We need the fixed upright of a small robot's lift column, two a year. Heights are from its lower end, which stands on a 25.4 mm square frame rail.

- At the foot, 1/4-20 screws hold it: outside at 12.7 and 38.1 mm, inside at 12.7 mm.
- A slide moves up and down 28.4 mm in front of it, axis to axis. Two guides on the slide, 46 mm long, run along its side faces with tongues 6.2 mm wide and 4.4 mm deep. Their lower ends start at 164.7 mm; travel is 305 mm. A lock on the slide must grip the upright at any height.
- Two more, as long, are fixed to its side faces, flush with its top, by 1/4-20 screws. When lowered, the slide rests on the top end.
- A 19 mm stop nut must fit between the pairs at full travel.

Slide and load weigh 37 N, up to 41 mm ahead of the upright's axis.

Nearly everything that touches this upright wants either a running groove or a screw on its side faces. One-inch T-slot profile in 6063-T6 gives both along its whole length: the 6.5 mm slot guides the 6.2 mm tongues with 0.15 mm a side, and takes 1/4-20 T-nuts at any height. A plain square tube would need grooves milled over the 351 mm that the guides sweep.

The length adds up from the foot: 164.7 to the moving guides, 46 for them, 305 of travel, 25.8 for the stop and 46 for the fixed guides, 587.5 mm in all. The 25.8 mm leaves 6.8 mm beside the 19 mm nut.

The load's moment is small, 37 N × 41 mm = 1.5 N·m, so the guides' series sets the section, not strength.

It is bought anodised and sawn square at both ends. They must be square because the upright stands on one and the slide rests on the other. No holes are drilled.

The model, in CadQuery:

```python
"""Post."""

import math
import cadquery as cq

RAIL = 25.4
RAIL_CORNER = 2
SLOT = 6.5
SLOT_LIP = 2.2
SLOT_CHAMBER = 14.8
SLOT_DEPTH = 8.2
SLOT_ROUND = 0.5
RAIL_WEB = 2.2
RAIL_CORE = 5.2
RAIL_LINES, RAIL_LINE_R, RAIL_LINE_DEPTH = (5.2, 9.5), 2, 0.1  # fine grooves along each face, from its middle
HALF = RAIL / 2
POST_L = 587.5
SIDES = (-1, 1)  # right, left


def rail(length):
    floor, lip = HALF - SLOT_DEPTH, HALF - SLOT_LIP
    web = RAIL_WEB / math.sqrt(2)
    flank = [(floor, floor - web), (SLOT_CHAMBER / 2 + web, SLOT_CHAMBER / 2), (lip, SLOT_CHAMBER / 2), (lip, SLOT / 2), (RAIL, SLOT / 2)]
    slot = cq.Workplane("XY").polyline([(x, -y) for x, y in flank] + flank[::-1]).close().extrude(length)
    lines = (
        cq.Workplane("XY")
        .pushPoints([(HALF + RAIL_LINE_R - RAIL_LINE_DEPTH, s * y) for s in SIDES for y in RAIL_LINES])
        .circle(RAIL_LINE_R)
        .extrude(length)
    )

    def is_corner(edge):
        return math.hypot(edge.Center().x, edge.Center().y) > 1.2 * HALF

    bar = cq.Workplane("XY").rect(RAIL, RAIL).extrude(length)
    for angle in (0, 90, 180, 270):
        bar = bar.cut(slot.rotate((0, 0, 0), (0, 0, 1), angle))
    bar = bar.edges("|Z").filter(lambda e: not is_corner(e)).fillet(SLOT_ROUND)
    bar = bar.edges("|Z").filter(is_corner).fillet(RAIL_CORNER)
    bar = bar.cut(cq.Workplane("XY").circle(RAIL_CORE / 2).extrude(length))
    for angle in (0, 90, 180, 270):
        bar = bar.cut(lines.rotate((0, 0, 0), (0, 0, 1), angle))
    return bar


result = rail(POST_L)
```
